When power fails, a pin rises beside a motor shaft and must catch this wheel. The wheel is clamped between two Ø28 friction washers, in a gap of 1.2 mm, and slips on a Ø19.9 shaft land at about 0.8 Nm, so the shaft stops softly.

The pin is Ø5.95, parallel to the shaft, with its axis at radius 21. It rises 1.6 mm, from 0.4 mm under the wheel, in about 2.7 ms. Until then a Ø2 rod holds it down from above, through the wheel's plane, with its axis at radius 22.5, so the turning teeth must stay inside radius 21.5. The shaft may be turning at 3,030 rpm at that moment, and the pin should be fully up before the next tooth arrives. From rest, the shaft should turn no further than 90° before it is caught. The wheel itself stops dead, so its inertia matters. Quantity: 4,000 a year, running dry inside a sealed joint.

The number of teeth is a balance. At 3,030 rpm the shaft turns 18.2° in a millisecond. Pin and tooth together take up 26°, so four teeth leave 64°, or 3.5 ms, for a pin that needs 2.7 ms. Six would leave only 1.9 ms. Four also just keep the free travel within 90°.

The wheel is a flat 1.2 mm disc, laser-cut from hard 301 spring steel. It is thin and light, so little energy strikes the pin, and the teeth resist denting. The rim is Ø29, just over the washers. The teeth taper to 3 mm at radius 21, and end there, which clears the rod by almost 0.4 mm even with the bore's play.

At 0.8 Nm the pin pushes with about 39 N, which bends a tooth at the rim with roughly 26 MPa. The blow at speed is far harder: the wheel strikes with about 0.04 J, and if tooth, pin and guide together give 0.1 mm under 1,000 N, it peaks near 900 N and 600 MPa. Root fillets of 2 mm spread it. Full-hard 301 yields near 965 MPa, so the teeth should hold, but that give is an estimate: stops at full speed must still prove them. The bore has 0.1 mm of play all round, so the wheel slips freely on the land.

The part in CadQuery (millimetres):

```python
"""Star wheel 2."""

import math
import cadquery as cq

STAR_T, TOOTH_ROOT, TOOTH_TIP, SLIP_PLAY = 1.2, 8, 3, 0.1
PIN_BOSS_R = 5


class JointSize:
    """One of the three joint modules. Z runs along the joint's axis toward the cap, X along the side port."""

    def __init__(s, journal_r, bearing_r, teeth):
        s.teeth = teeth
        s.land_r = journal_r - 0.05  # the shaft under the clutch
        s.clutch_r = bearing_r - 2
        s.star_r = bearing_r + PIN_BOSS_R  # the teeth reach to the brake pin's axis


SIZE_2 = JointSize(journal_r=10, bearing_r=16, teeth=4)
s = SIZE_2

rim, root = s.clutch_r + 0.5, s.land_r + 1
tooth = (
    cq.Workplane("XY")
    .polyline([(root, -TOOTH_ROOT / 2), (s.star_r, -TOOTH_TIP / 2), (s.star_r, TOOTH_TIP / 2), (root, TOOTH_ROOT / 2)])
    .close()
    .extrude(STAR_T)
)
star = cq.Workplane("XY").circle(rim).extrude(STAR_T)
for k in range(s.teeth):
    star = star.union(tooth.rotate((0, 0, 0), (0, 0, 1), k * 360 / s.teeth))

star = star.edges("|Z").filter(lambda e: math.hypot(e.Center().x, e.Center().y) < rim + 0.1).fillet(2)
star = star.edges("|Z").filter(lambda e: math.hypot(e.Center().x, e.Center().y) > s.star_r).fillet(0.5)
star = star.cut(cq.Workplane("XY").circle(s.land_r + SLIP_PLAY).extrude(STAR_T))

result = star
```
